Under a mower's control panel hang a key circuit board, which must stay dry, and the stop button's switches and springs, which may get wet. One part carries them all. Depths are below the panel's underside; x and y are from the board's centre, y rearward.

- Panel bosses for 2.9 mm screws end at 13.4 mm, at (±39.5, -1.5) and (±33, 47.5).
- Board: 58 × 42 mm with corners of 9.5 mm radius, underside at 10 mm, held by 2.9 mm screws at (±19, -11.5) and (0, 15.5).
- A silicone bead round a 65.4 × 49.4 mm rectangle with corners of 13.2 mm radius hangs 2.6 mm down and needs 0.7 mm of squeeze.
- A rib on the panel, 12 mm deep, frames the bead; it is 68.6 × 52.6 mm inside. Panel and part are lowered together into the mower's housing, where two ribs on each side leave 78 mm between the sides at y = 65 to 76.
- Three leads leave the board downward, through two grommets for 18 mm holes in a 3 mm wall: its own at (-13, 4.5), and those of the two switches at (13, 4.5).
- Switches: 5.3 × 13.3 × 6.5 mm, at (±33, 70.5), standing at 13.4 mm, replaceable.
- Springs at (±26, 70.5) press on the same level with up to 4 N each. The button's 2.7 mm guide pins pass through there.
- 4,000 a year, rain and hosing.

Dry and wet things need separate rooms, so I mould a box for the board into a flat plate for the rest. The material is ASA.

The box is 63 by 47 mm inside. Its rim, 2.5 mm wide, stands 1.9 mm below the panel and so presses the 2.6 mm bead by the 0.7 mm asked. The board lies on three posts, and the 3 mm floor has the two grommet holes.

The plate is 2.4 mm thick and screws to the panel's four bosses. Two ribs underneath run back from the box, between the switches, and stiffen it against the springs. Water that passes the button falls on the plate, outside the box.

Each switch snaps in under two hooks, between low walls, so it needs no screws and comes out again. A hook bends 0.4 mm over 6.65 mm: 1.5 × 1.2 × 0.4 / 6.65² = 1.6% of strain. Windows in the plate under the barbs let the mould form them without slides.

The model, in FreeCAD:

```python
"""Key tray. z points up, and the panel's underside lies at z = 272; the board's centre is at x = 0, y = -13.5."""

import math
import FreeCAD as App
import Part
from FreeCAD import Vector

WALL = 3
DRAFT, SHUT_DRAFT = 1, 4  # of walls, and of edges along which the mould's halves shut on each other
ROOT_R = 0.8
SIDES = (1, -1)  # left and right
PANEL_Z = 272
SMALL_BOSS, SMALL_PILOT, SMALL_CLEAR = 6, 2.3, 3.3  # TAPPING 2.9
GROMMET_HOLE = 18
STOP_Y = 57
STOP_PEG = 26
STOP_SWITCH = (5.3, 13.3, 6.5)
STOP_SWITCH_X = 33
HOOK, HOOK_BARB, HOOK_ROOM, HOOK_LEAD_IN = (5, 1.2), 0.4, 0.15, 1.4  # a snap hook at each end of a switch: width and thickness at its root
KEY_BOARD_Y = -13.5
KEY_BOARD_Z = 262
KEY_BOSSES = [(19, -25), (0, 2)]
KEY_BOX, KEY_BOX_Z, TRAY_WALL, TRAY_Z, TRAY_SCREWS = (63, 47, 12), 248, 2.4, 258.6, [(39.5, -15), (33, 34)]  # the silicone bead seals the tray's box; the stop button's springs and switches stand on its plate
TRAY = [(44, -24, 8), (44, 4, 8), (38, 30, 20), (38, 68, 6)]
MAT_RIM = 2.6
MAT_SQUEEZE = 0.7
KEY_SOCKET = (-13, 4.5)
STOP_SOCKET = (13, 4.5)


def cos(degrees):
    return math.cos(math.radians(degrees))


def tan(degrees):
    return math.tan(math.radians(degrees))


def pairs(places):
    """Each place, and its mirror image on the other side."""
    return [(side * p[0], *p[1:]) for p in places for side in ((1, -1) if p[0] else (1,))]


def whole(half):
    """A closed outline from its +x half."""
    return [*half, *((-p[0], *p[1:]) for p in half[::-1] if p[0])]


def oblong(width, length, r, x=0, y=0):
    return [(x + i * width / 2, y + j * length / 2, r) for i, j in ((1, -1), (1, 1), (-1, 1), (-1, -1))]


def outline(corners, z=0, grow=0):
    """A closed wire through corners (x, y, radius), anticlockwise, grown outward."""
    ends, edges = [], []
    for a, b, c in zip(corners[-1:] + corners[:-1], corners, corners[1:] + corners[:1]):
        come = Vector(b[0] - a[0], b[1] - a[1], 0).normalize()
        go = Vector(c[0] - b[0], c[1] - b[1], 0).normalize()
        turn = math.degrees(math.atan2(come.cross(go).z, come.dot(go)))
        out = Vector(come.y + go.y, -come.x - go.x, 0).normalize()
        corner = Vector(b[0], b[1], z) + out * (grow / cos(turn / 2))
        r = max(b[2] + math.copysign(1, turn) * grow, 0.3) if len(b) > 2 and b[2] else 0
        reach = r * tan(abs(turn) / 2)
        middle = corner - out * math.copysign(r / cos(turn / 2) - r, turn) if r else None
        ends.append((corner - come * reach, middle, corner + go * reach))
    for (start, middle, end), following in zip(ends, ends[1:] + ends[:1]):
        if middle is not None:
            edges.append(Part.Arc(start, middle, end).toShape())
        if (following[0] - end).Length > 1e-6:
            edges.append(Part.LineSegment(end, following[0]).toShape())
    return Part.Wire(edges)


def drafted(corners, z0, z1, grow=0, draft=DRAFT):
    """A prism that has the outline at z0 and narrows toward z1."""
    return Part.makeLoft([outline(corners, z0, grow), outline(corners, z1, grow - abs(z1 - z0) * tan(draft))], True, True)


def post(x, y, z0, z1, d, draft=0.6):
    """A round post that is d across at z0 and widens toward z1."""
    high = abs(z1 - z0)
    return Part.makeCone(d / 2, d / 2 + high * tan(draft), high, Vector(x, y, z0), Vector(0, 0, z1 - z0))


def pin(x, y, z0, z1, d):
    return Part.makeCylinder(d / 2, z1 - z0, Vector(x, y, z0))


def cored(x, y, mouth, end, d):
    """A moulded hole that is d across at its mouth and narrows toward its end."""
    return post(x, y, mouth, end, d, -0.6)


def rib(a, b, z0, z1, thick=2):
    """A rib from a to b that is rooted at z0."""
    along = Vector(b[0] - a[0], b[1] - a[1], 0).normalize() * (thick / 2)
    corners = [(p[0] + s * along.y, p[1] - s * along.x) for p, s in ((a, 1), (b, 1), (b, -1), (a, -1))]
    return drafted(corners, z0, z1, draft=0.6)


KEY_BOX_PLAN = oblong(*KEY_BOX, 0, KEY_BOARD_Y)


def key_box(z0, z1, grow, draft=DRAFT):
    return drafted(KEY_BOX_PLAN, z0, z1, grow, draft)


def tray_grommets():
    return [(x, KEY_BOARD_Y + y, KEY_BOX_Z) for x, y in (KEY_SOCKET, STOP_SOCKET)]


BOX_RIM = PANEL_Z - MAT_RIM + MAT_SQUEEZE


def switch_ends():
    """The places at both ends of the stop switches, with y pointing away from the switch."""
    return [App.Placement(Vector(x, y, TRAY_Z), App.Rotation(Vector(0, 0, 1), turn))
            * App.Placement(Vector(0, STOP_SWITCH[1] / 2, 0), App.Rotation())
            for x, y in pairs([(STOP_SWITCH_X, STOP_Y)]) for turn in (0, 180)]


HOOK_CATCH = STOP_SWITCH[2] + HOOK_ROOM


def hook_taper(side):
    """A side view of (y, z), as wide as a hook."""
    profile = Part.Face(Part.makePolygon([Vector(-5, y, z) for y, z in side + side[:1]]))
    return profile.extrude(Vector(10, 0, 0)).common(drafted(oblong(HOOK[0], 12, 0), -4, 10, 4 * tan(SHUT_DRAFT), SHUT_DRAFT))


def switch_hook():
    top, back = HOOK_CATCH + HOOK_LEAD_IN, HOOK[1] + 0.15
    hook = hook_taper([(0.05, HOOK_CATCH), (0.2, -4), (back + 0.1, -4), (back - 0.2, top), (0.3, top), (-HOOK_BARB, HOOK_CATCH + 0.3), (-HOOK_BARB, HOOK_CATCH)])
    return hook.cut(Part.makeBox(18, 18, 4, Vector(-9, -9, -5)))


def hook_window():
    """The mould's finger that forms a barb from below."""
    return hook_taper([(0.05, HOOK_CATCH), (0.2, -4), (-HOOK_BARB - 0.4 - (HOOK_CATCH + 4) * tan(SHUT_DRAFT), -4), (-HOOK_BARB - 0.4, HOOK_CATCH)])


under, floor = TRAY_Z - TRAY_WALL, KEY_BOX_Z + WALL

tray = Part.Face(outline(whole(TRAY), under)).extrude(Vector(0, 0, TRAY_WALL))
tray = tray.fuse([key_box(under + 1, BOX_RIM, TRAY_WALL + 0.3), key_box(under + 1, KEY_BOX_Z, TRAY_WALL + 0.3)])
tray = tray.makeFillet(TRAY_WALL, [e for e in tray.Edges if abs(e.CenterOfMass.z - KEY_BOX_Z) < 0.01])
tray = tray.cut(key_box(BOX_RIM + 1, floor, 0))

# The box's inside corners: around its floor, and where its walls meet the plate
corners = []
for e in tray.Edges:
    c = e.CenterOfMass
    level = any(abs(c.z - z) < 0.01 for z in (floor, under, TRAY_Z))
    if level and abs(c.x) < KEY_BOX[0] / 2 + 3 and c.y < KEY_BOARD_Y + KEY_BOX[1] / 2 + 3:
        corners.append(e)
tray = tray.makeFillet(TRAY_WALL / 2, corners)

ribs = [rib((side * 17, KEY_BOARD_Y + KEY_BOX[1] / 2 + 1), (side * 17, STOP_Y + 8), under + 1, under - 5, 1.8) for side in SIDES]
bosses = [post(x, y, KEY_BOARD_Z, floor - 1, SMALL_BOSS) for x, y in pairs(KEY_BOSSES)]
tray = tray.fuse(ribs + bosses)

# The roots of the bosses, and of the ribs along the plate and the box's wall
roots = []
for e in tray.Edges:
    c = e.CenterOfMass
    boss_root = abs(c.z - floor) < 0.01 and len(e.Vertexes) == 1
    rib_root = abs(abs(c.x) - 17) < 1 and (abs(c.z - under) < 0.01 or c.y < KEY_BOARD_Y + KEY_BOX[1] / 2 + 4)
    if boss_root or rib_root:
        roots.append(e)
tray = tray.makeFillet(ROOT_R, roots)

# Each switch snaps in under two hooks, between low walls
hooks = [switch_hook().transformed(end.toMatrix()) for end in switch_ends()]
walls = [rib((x, -4), (x, -2), -1, 2, 1.2).transformed(end.toMatrix())
         for end in switch_ends() for x in (STOP_SWITCH[0] / 2 + 0.65, -STOP_SWITCH[0] / 2 - 0.65)]
tray = tray.fuse(hooks + walls)
tray = tray.cut([hook_window().transformed(end.toMatrix()) for end in switch_ends()])

tray = tray.cut([*(cored(x, y, KEY_BOARD_Z, floor + 1, SMALL_PILOT) for x, y in pairs(KEY_BOSSES)),
                 *(pin(x, y, z - 1, floor + 1, GROMMET_HOLE) for x, y, z in tray_grommets()),
                 *(pin(x, y, under - 1, TRAY_Z + 1, SMALL_CLEAR) for x, y in pairs([*TRAY_SCREWS, (STOP_PEG, STOP_Y)]))])

result = tray.removeSplitter()
Part.show(result)
```
